A robot's open head is built between two thin side plates. Three of these hold the plates apart and parallel, and visitors can see them.

- The plates are 3 mm thick, with inner faces 58 mm apart.
- Each plate has a 3.4 mm hole at every spacer, for an M3 screw 8 mm long from outside.
- Clamping force: about 1 kN from each screw. Other loads are small.
- Small cylinders and tubes fill the head, so keep within 12 mm diameter.
- Both ends must be square, or the plates will twist.
- Quantity: 6 a year.

A round bar with a thread in each end does the whole job, so I turn it from bright 6061-T6 bar, faced to 58 mm. Turning makes the ends square to the axis, and the bar's own surface is good enough to be seen.

The diameter is 8 mm. Round the M3 thread that leaves a ring of (8² − 3²) × π / 4 = 43 mm², so 1 kN of clamping gives 23 MPa. It also gives each thin plate a broad enough face to sit on.

The screws pass 3 mm of plate and enter 5 mm. The threads are 7 mm deep, so a screw clamps before it reaches the bottom. Drilling right through would gain nothing at this length. Both ends have a 0.5 mm chamfer, which keeps burrs from holding the plates off.

The part in FreeCAD (millimetres):

```python
"""Head spacer."""

import FreeCAD as App
import Part
from FreeCAD import Vector

PITCH = {3: 0.5, 4: 0.7, 5: 0.8, 6: 1.0, 8: 1.25, 10: 1.5}  # ISO metric coarse
HEAD_X = 29
Z = Vector(0, 0, 1)


def drill(shape, d, depth, way, *points):
    """Holes into the face that looks along way."""
    for p in points:
        shape = shape.cut(Part.makeCylinder(d / 2, depth, p, way * -1))
    return shape


def tap(shape, m, depth, way, *points):
    """Blind threads; the tap drill goes 2.5 pitches deeper."""
    shape = drill(shape, m, depth, way, *points)
    return drill(shape, m - PITCH[m], depth + 2.5 * PITCH[m], way, *points)


d = 8
m = 3
length = 2 * HEAD_X

part = Part.makeCylinder(d / 2, length)
part = part.makeChamfer(0.5, [e for e in part.Edges if isinstance(e.Curve, Part.Circle)])
if length <= 4 * m:
    part = drill(part, m, length, Z, Vector(0, 0, length))
else:
    depth = 2 * m + 1
    for way, z in ((Z * -1, 0), (Z, length)):
        part = tap(part, m, depth, way, Vector(0, 0, z))

result = part
Part.show(result)
```
